On the nose of a camera drone, this part holds the left side of the flight camera and shields it in a crash. The origin is the camera's tilt axis at the camera's mid-plane: x forward, y left, z up.

The camera's side is at y 10 and must touch no metal. A silicone bush carries it: a 12.1 mm neck, 1.9 mm long, between a flange 13.4 across and 1.5 thick, which bears on the camera, and a 12.6 mm lip outside. The bush turns in its seat by hand.

Behind the camera, a 4.2 mm cross spacer ends at y 10, at x −15.2, z −4, with an M2.5 thread. The airframe's plate lies above, its underside at z 0.3; an M3 screw comes down through it at x −23.7, y 12. The guard lies below at z −13.7, with an M3 screw coming up at x −1.3, y 12.8 and entering 4 mm. A knock of 100 N pushes the front edge aft at x 13, z −2. We build 3,000 a year.

A 100 N knock and threads in a thin frame call for a strong alloy, so this is 7075, milled from both faces, tapped in a jig and anodised.

The frame is a truss 4.6 mm thick, which leaves 0.8 mm of wall on each side of the M3 thread in the foot. Its inner face lies at y 10.5, half a millimetre clear of the camera. Only behind the camera does it step in to y 10, to meet the spacer.

The ear under the plate goes in further, to y 9.2. Without that, the thread at y 12 would have only 0.5 mm of wall on its inner side; now it has 1.3.

The bush sits in a ring 1.9 mm thick with an 11.6 mm bore, which squeezes the neck by 0.5 mm so that the tilt stays where it is set. The ring is sunk 1 mm from the inner face, so the flange stands 0.5 mm proud. Webs tie it to the truss. The knock is still to be tested.

CAD program (build123d, mm):

```python
"""Cage side left: the right side, mirrored.

x forward, y up, z inward; the origin is on the tilt axis at the frame's inner face, which is y 10.5 in the brief.
"""

from math import radians, sin, tan
from build123d import *

RING_Z, RING_TOP = 11, 21  # underside and top of the guard at this part's foot, as heights above the ground
BAY_H = 24
PLATE_Z = RING_Z + BAY_H
M2 = 2
M25 = 2.5
M3 = 3
CLEAR_M25 = 2.7
TAP_DRILL = {M2: 1.6, M25: 2.05, M3: 2.5}
BASE_X, BASE_HOLE_X, BASE_HOLE_Y = 45, 11, 12
PRONG_X = BASE_X + BASE_HOLE_X
CAMERA_X, CAMERA_Z, CAMERA_W = 79.7, 34.7, 20  # standard 20 mm flight camera
CAMERA_GAP, CAGE_STEP_X = 0.5, -12.5  # the camera touches only the bushes; behind it the sides step in to the spacer
CAGE_Y = CAMERA_W / 2 + CAMERA_GAP
CAGE_T, CAGE_CHAMFER, CAGE_EAR_IN = 4.6, 0.5, 1.3
CAGE_FOOT_X, CAGE_FOOT_Y = 78.4, CAGE_Y + CAGE_T / 2
CAGE_EAR_TOP, CAGE_EAR_T, CAGE_SOLE = PLATE_Z - CAMERA_Z, 3.5, RING_TOP - CAMERA_Z
CAGE_EAR_X = (-27, -20.2)
CAGE = [(CAGE_EAR_X[0], CAGE_EAR_TOP, 0.6), (-19, CAGE_EAR_TOP, 1.1), (-18.7, 2.6, 0.8), (1.8, 11.5, 4), (6.8, 11.5, 3), (14.3, -2.4, 3), (10.8, -9.3, 3),
        (1.8, CAGE_SOLE, 1), (-4.4, CAGE_SOLE, 0.6), (-4.4, -11.4, 1.6), (-13, -6.6, 2), (-17, -6.9, 2.4), (-19.3, CAGE_EAR_TOP - CAGE_EAR_T, 1.6),
        (CAGE_EAR_X[0], CAGE_EAR_TOP - CAGE_EAR_T, 0.6)]
CAGE_RECESS = [(-18.6, -0.5, 1.1), (2.4, 8.6, 2), (5.1, 8.6, 2), (11, -2.4, 2), (8.7, -7, 2), (3.2, -9.4, 1.1), (1.8, -7, 1.1), (-4.4, -7, 1.1), (-12.2, -2, 3)]
CAGE_WEBS = [[(-8.6, 6), (-6, 1.5), (3, 4), (2, 12)], [(-5.6, -9), (-4, -4), (4, -3.5), (7.3, -10), (3, -12)]]  # they tie the seat to the truss
SEAT_RING_R = 6.85
SEAT_D, SEAT_FROM, SEAT_TO = 11.6, 1, 2.9
CROSSBAR_AT = (-15.2, -4)
EAR_HOLE = (PRONG_X - CAMERA_X, CAGE_EAR_TOP, BASE_HOLE_Y - CAGE_Y)
FOOT_HOLE = (CAGE_FOOT_X - CAMERA_X, CAGE_SOLE, CAGE_FOOT_Y - CAGE_Y)
FOOT_THREAD = 4.8
FOOT_DRILL = 5.6
MIN = (Align.CENTER, Align.CENTER, Align.MIN)
MAX = (Align.CENTER, Align.CENTER, Align.MAX)
FAR = 150


def rounded(corners):
    """A face with straight sides through corners (x, y) or (x, y, radius)."""
    if sum(a[0] * b[1] - a[1] * b[0] for a, b in zip(corners, [*corners[1:], corners[0]])) < 0:
        corners = corners[::-1]
    points, turns, edges = [Vector(c[0], c[1]) for c in corners], [], []
    for i, (corner, p) in enumerate(zip(corners, points)):
        r = corner[2] if len(corner) > 2 else 0
        back, on = (points[i - 1] - p).normalized(), (points[(i + 1) % len(points)] - p).normalized()
        half = radians(back.get_angle(on)) / 2
        turns.append((p + back * (r / tan(half)), p + (back + on).normalized() * (r / sin(half) - r), p + on * (r / tan(half))) if r else (p,))
    for turn, following in zip(turns, [*turns[1:], turns[0]]):
        if len(turn) == 3:
            edges.append(Edge.make_three_point_arc(*turn))
        edges.append(Edge.make_line(turn[-1], following[0]))
    return Face(Wire(edges))


def milled(face, radius=1.05):
    """A pocket's outline with the round corners that a cutter leaves; an island's, if the radius is negative."""
    pocket = Face(face.outer_wire().offset_2d(-radius).offset_2d(radius))
    return pocket if pocket.normal_at().Z > 0 else -pocket


def cage_windows():
    with BuildSketch() as windows:
        add(rounded(CAGE_RECESS))
        Circle(SEAT_RING_R, mode=Mode.SUBTRACT)
        add([rounded(web) for web in CAGE_WEBS], mode=Mode.SUBTRACT)
    return [milled(window, 0.8) for window in windows.faces() if window.area > 5]


def cage_behind(x):
    with BuildSketch() as rear:
        add(rounded(CAGE))
        with Locations((x, 0)):
            Rectangle(FAR, FAR, align=(Align.MAX, Align.CENTER), mode=Mode.INTERSECT)
    return rear.face()


def make_cage_side_right():
    """Lies on its inner face, about the camera's axis: x forward, y up, z outward."""
    with BuildPart() as side:
        extrude(rounded(CAGE), amount=CAGE_T)
        chamfer(side.faces().sort_by(Axis.Z)[-1].edges(), CAGE_CHAMFER)
        # the spacer's seat and the ear under the plate are wider than the frame
        extrude(cage_behind(CAGE_STEP_X), amount=CAMERA_GAP, dir=(0, 0, -1))
        extrude(cage_behind(CAGE_EAR_X[1]), amount=CAGE_EAR_IN, dir=(0, 0, -1))
        # the bush's seat is a thinner ring inside the truss
        extrude(rounded(CAGE_RECESS), amount=SEAT_FROM, both=True, mode=Mode.SUBTRACT)
        extrude(Pos(0, 0, SEAT_TO) * rounded(CAGE_RECESS), amount=CAGE_T, mode=Mode.SUBTRACT)
        chamfer(side.faces().sort_by(Axis.Z)[-1].inner_wires()[0].edges(), CAGE_CHAMFER)
        for window in cage_windows():
            extrude(window, amount=CAGE_T, mode=Mode.SUBTRACT)
        Hole(SEAT_D / 2)
        with Locations(CROSSBAR_AT):
            Hole(CLEAR_M25 / 2)
        # M3 through the ear, and blind in the foot
        with Locations(Plane(EAR_HOLE, z_dir=(0, 1, 0))):
            Cylinder(M3 / 2, CAGE_EAR_T, align=MAX, mode=Mode.SUBTRACT)
        with Locations(Plane(FOOT_HOLE, z_dir=(0, 1, 0))):
            Cylinder(M3 / 2, FOOT_THREAD, align=MIN, mode=Mode.SUBTRACT)
            Cylinder(TAP_DRILL[M3] / 2, FOOT_DRILL, align=MIN, mode=Mode.SUBTRACT)
    return side.part


with BuildPart() as side:
    add(mirror(make_cage_side_right(), Plane.XY, mode=Mode.PRIVATE))

result = side.part
```
